- Job: rear corner post of a ball launcher's welded frame. A tubular leg with a lifting handle is bolted to its outboard side.
- Heights are from the floor; sideways sizes are from the post's centreline.
- Leg: two M6 bolts at 167 and 395 mm, entering from outboard. Panels and a washer lie between leg and post.
- Lower rails, 25 mm square and centred at 127 mm, meet the front and inboard faces. A top rail rests on the post at 610 mm.
- The side panel's inner face lies 12.5 mm outboard.
- Electrical box, on the left post only: two M5 screws into the inboard face at 480 and 585 mm.
- Worst load: a jerk of 250 N upward on the handle, 340 mm behind the post.
- Stored damp and used outdoors.
- Both sides use the same part: 1,600 a year.

A jerk on the handle gives 250 x 340 = 85 N m. The leg bolts, 228 mm apart, turn this into a pair of 373 N forces, one forward and one back. Held at the lower and top rails, the post sees about 39 N m at the upper bolt.

Square tube of 25 x 25 x 3 mm has a section modulus of 1,735 mm³, so the stress is 22 MPa. The bolt holes lie in the outboard face, on the neutral line of this bending, and hardly weaken it.

The tube is sawn to 502 mm and drilled in a jig. The leg bolts get M6 rivet nuts in 9 mm seats, since the inside cannot be reached. With its share of the lift, each bolt presses on the 3 mm wall with about 390 / 27 = 14 MPa.

The electrical box needs only M5, in 7 mm seats on the opposite face. On the right-hand post those two stay empty, which costs less than keeping a second part.

The part in build123d (millimetres):

```python
"""Rear upright."""

from build123d import *

RIVET_NUT = {5: (7, 7.9, 9.8), 6: (9, 9.9, 12.8)}  # hole, countersink, depth when set flush
DECK_Z = 640
DECK_T = 5
TUBE, TUBE_WALL, TUBE_R = 25, 3, 2  # welded inner frame
RAIL_Z = DECK_Z - DECK_T - TUBE / 2
UPRIGHT_FOOT, UPRIGHT_TOP = 108, RAIL_Z - TUBE / 2
LEG_BOLT_Z = (167, 395)
EBOX_SCREW_Z = (480, 585)
X = Vector(1, 0, 0)


def seat(at, way, across=None):
    """A place whose z axis points along way."""
    return Location(Plane(Vector(at), x_dir=across, z_dir=way))


def nut_seats(places, d=5):
    """Holes for rivet nuts in a tube's wall; each place points out of the tube."""
    hole, sink, _ = RIVET_NUT[d]
    with Locations(*places):
        CounterSinkHole(hole / 2, sink / 2, TUBE_WALL + 1, 90)


def box_tube(plane, start, end):
    with BuildSketch(plane.offset(start)) as section:
        RectangleRounded(TUBE, TUBE, TUBE_R)
        Rectangle(TUBE - 2 * TUBE_WALL, TUBE - 2 * TUBE_WALL, mode=Mode.SUBTRACT)
    extrude(section.sketch, end - start)


with BuildPart() as upright:
    box_tube(Plane.XY, UPRIGHT_FOOT, UPRIGHT_TOP)
    nut_seats([seat((TUBE / 2, 0, z), X) for z in LEG_BOLT_Z], 6)
    nut_seats([seat((-TUBE / 2, 0, z), -X) for z in EBOX_SCREW_Z])

result = upright.part
```
